This leg reaches forward from a drum tilter's cross beam to a front wheel, beside the drum. Measure x forward from the beam's centre line, y outward from its end face and z from the floor.

1. The beam's end is flat, with M20 threads at x = ±75, z = 95 and 168.
2. The wheel is 200 mm across and 50 wide, with its axle at x = 1,452, z = 100. It runs on a 62 mm sleeve between the leg and an outer plate.
3. Five M12 bolts join leg and plate: one at the axle, two 88 mm each side and 80 above it, two 114 mm each side and 14 below.
4. A weld nut with an 18.7 mm collar takes an M16 floor screw at x = −184, y = 52.
5. The drum passes on the inner side, which must stay flat.
6. Nothing may stand out beyond y = 150.
7. The wheel pushes up with 2.7 kN. 200 a year.
8. A floor anchor needs an 18 mm hole at x = 1,280, y = 52.

The leg is a cantilever with a flat inner side, so I make it an angle with its flange turned outward at the bottom. It is 10 mm S235, laser-cut and bent once to a 12 mm inside radius. The web stands from z = 48 to 200 and the flange reaches 89 mm out.

The worst section is through the front pair of M20 bolts. The moment there is 2.7 kN × 1.377 m = 3.7 kN·m, and with the holes taken off the section modulus is about 40 cm³. That gives 93 MPa.

The wheel runs through the flange. At the flange's top face it is 182 mm across, so a 192 mm slot leaves 5 mm at each end. The slot cuts through the bend as well, and the web carries on above it.

Behind the beam only the flange continues, as a tail to x = −228 for the floor screw's nut. There is also an 18 mm hole in the flange at x = 1,280, for the floor anchor.

CAD program (CadQuery, mm):

```python
"""Near leg. Outward is toward -y here, so the brief's y = 52 is y = -52."""

import cadquery as cq

HEAVY = 10
HEAVY_R = 12
CROSS_W = 280
CROSS_HALF = 368
FRAME_Z = 48
LEG_H, LEG_W, LEG_TAIL = 152, 89, -228
LEG_BOLTS = [(x, z) for x in (-75, 75) for z in (95, 168)]
LOCK_X = -184
LOCK_Y = 420
ANCHOR_X = 1280
NUT_SEAT = 18.8  # takes the collar of a DIN 929 M16 weld nut
AXLE_X = 1452
WHEEL_D = 200
WHEEL_BOLTS = [(0, 0), (-88, 80), (88, 80), (-114, -14), (114, -14)]  # from the axle
NOSE_LOW, NOSE_HIGH, NOSE_R, NOSE_Z = 132, 98, 285, 65
WHEEL_SLOT = 192
SLEEVE_L = 62
AXLE_Z = WHEEL_D / 2
LEG_TOP = FRAME_Z + LEG_H

BEND_TOP, BEND_OUT = FRAME_Z + HEAVY + HEAVY_R, HEAVY + HEAVY_R  # where a leg's bend ends
LEG_WEB_HOLES = [(x, z, 22) for x, z in LEG_BOLTS] + [(AXLE_X + x, AXLE_Z + z, 13) for x, z in WHEEL_BOLTS]
LEG_FLANGE_HOLES = [(LOCK_X, LOCK_Y - CROSS_HALF, NUT_SEAT), (ANCHOR_X, LOCK_Y - CROSS_HALF, 18)]


def leg_web():
    """The upright part of a leg, above its bend."""
    return (
        cq.Workplane("XZ")
        .moveTo(-CROSS_W / 2, NOSE_Z)
        .lineTo(-CROSS_W / 2, LEG_TOP)
        .lineTo(AXLE_X + NOSE_HIGH, LEG_TOP)
        .radiusArc((AXLE_X + NOSE_LOW, NOSE_Z), NOSE_R)
        .close()
        .extrude(HEAVY)
        .edges("|Y and >Z")
        .fillet(10)
        .copyWorkplane(cq.Workplane("XY", origin=(0, 0, BEND_TOP)))
        .split(keepTop=True)
    )


def leg_flange():
    """The level part of a leg, outside its bend, with the tail and the wheel's slot."""
    nose, heel, relief = AXLE_X + NOSE_LOW, -CROSS_W / 2, BEND_OUT + HEAVY / 2
    plane = cq.Workplane("XY", origin=(0, 0, FRAME_Z))
    return (
        plane
        .polyline([(heel, -BEND_OUT), (nose, -BEND_OUT), (nose, -LEG_W), (LEG_TAIL, -LEG_W), (LEG_TAIL, -relief), (heel, -relief)])
        .close()
        .extrude(HEAVY)
        .edges("|Z and <X")
        .fillet(10)
        .cut(
            cq.Workplane("XY", origin=(AXLE_X, 0, FRAME_Z))
            .rect(WHEEL_SLOT, 2 * (HEAVY + SLEEVE_L))
            .extrude(HEAVY)
        )
    )


LEG_BENDS = [(-CROSS_W / 2, AXLE_X - WHEEL_SLOT / 2), (AXLE_X + WHEEL_SLOT / 2, AXLE_X + NOSE_LOW)]  # the slot runs through the bend


def make_near_leg():
    leg = leg_web()  # y = 0 is its inner face
    for start, end in LEG_BENDS:
        bend = (
            cq.Workplane("YZ", origin=(start, 0, 0))
            .moveTo(0, BEND_TOP)
            .radiusArc((-BEND_OUT, FRAME_Z), BEND_OUT)
            .lineTo(-BEND_OUT, FRAME_Z + HEAVY)
            .radiusArc((-HEAVY, BEND_TOP), -HEAVY_R)
            .close()
            .extrude(end - start)
        )
        leg = leg.union(bend)
    leg = leg.union(leg_flange())
    for x, z, d in LEG_WEB_HOLES:
        leg = leg.cut(cq.Workplane("XZ").moveTo(x, z).circle(d / 2).extrude(HEAVY))
    for x, y, d in LEG_FLANGE_HOLES:
        leg = leg.cut(cq.Workplane("XY", origin=(x, -y, FRAME_Z)).circle(d / 2).extrude(HEAVY))
    return leg


result = make_near_leg()
```
